Standing upright in a small toy gearbox, this shaft passes up to 11 mN m from a gear near its top to one at its foot, at about 90 rpm. With heights from the table, it turns in a 2.2 mm plastic hole from 13.4 to 15.6 mm and a blind one from 24.1 to 26.2; the upper gear (bore 1.94 mm) sits from 19.8 to 23.8, and the lower gear is pushed on from below until the floor of its bore, at 9.7, meets the shaft. A motor shaft 2 mm thick points at it at height 17.9 and ends 1.5 mm from its axis, the teeth push sideways with 1.8 N at height 9.2, and shaft and lower gear must not drop out of the lower hole before or after assembly. The yearly need is 50,000.

The two holes and the gears' bores call for 2 mm wire. At 11 mN m the shear stress is 16 × 11/(π × 2³) = 7 MPa. The 1.8 N acts 4.2 mm below the lower hole and bends it to 10 MPa, so soft heading steel is ample.

The wire is 16 mm long. It starts at 9.7 mm, where the lower gear bottoms, and ends at 25.7, half a millimetre short of the blind hole's floor.

To hang the shaft, a collar 3.2 mm across and 0.6 thick is upset in the wire itself, which saves a separate ring and its fitting. It lies 0.2 mm above the lower bearing and ends at 16.4 mm, half a millimetre under the motor's shaft. From there to the upper gear the wire is bare and passes the motor shaft's end with 0.5 mm to spare.

Both ends have a 0.2 mm chamfer to enter the bores.

CAD program (build123d, mm):

```python
"""Crown shaft, upright, with z = 0 at its lower end, which is 9.7 above the table."""

from build123d import *

RIB = 1.2
SHAFT_D = 2
END_PLAY = 0.2
SHAFT_POINT = 0.2
SPIGOT = 1
CROWN_SHAFT_Z = 9.7
CROWN_SHAFT_L = 16
COLLAR_D = 3.2
COLLAR_T = 0.6
SHELF_Z = 13.4
SHELF_TOP = SHELF_Z + RIB
COLLAR_Z = SHELF_TOP + SPIGOT + END_PLAY  # the crown shaft hangs on its collar, and is bare where the motor's shaft points at it
STANDING = (Align.CENTER, Align.CENTER, Align.MIN)


def level(z):
    return Plane.XY.offset(z)


def discs(z, places, diameter):
    """Level circles at some places."""
    with BuildSketch(level(z)) as sketch:
        with Locations(*places):
            Circle(diameter / 2)
    return sketch.sketch


def make_shaft(length):
    """Steel wire with chamfered ends, drawn plain: the knurls rolled where the gears sit are left out."""
    with BuildPart() as shaft:
        Cylinder(SHAFT_D / 2, length, align=STANDING)
        chamfer(shaft.edges().filter_by(GeomType.CIRCLE), SHAFT_POINT)
    return shaft.part


plain = make_shaft(CROWN_SHAFT_L)
with BuildPart() as shaft:
    add(plain)
    extrude(discs(COLLAR_Z - CROWN_SHAFT_Z, [(0, 0)], COLLAR_D), COLLAR_T)

result = shaft.part
```
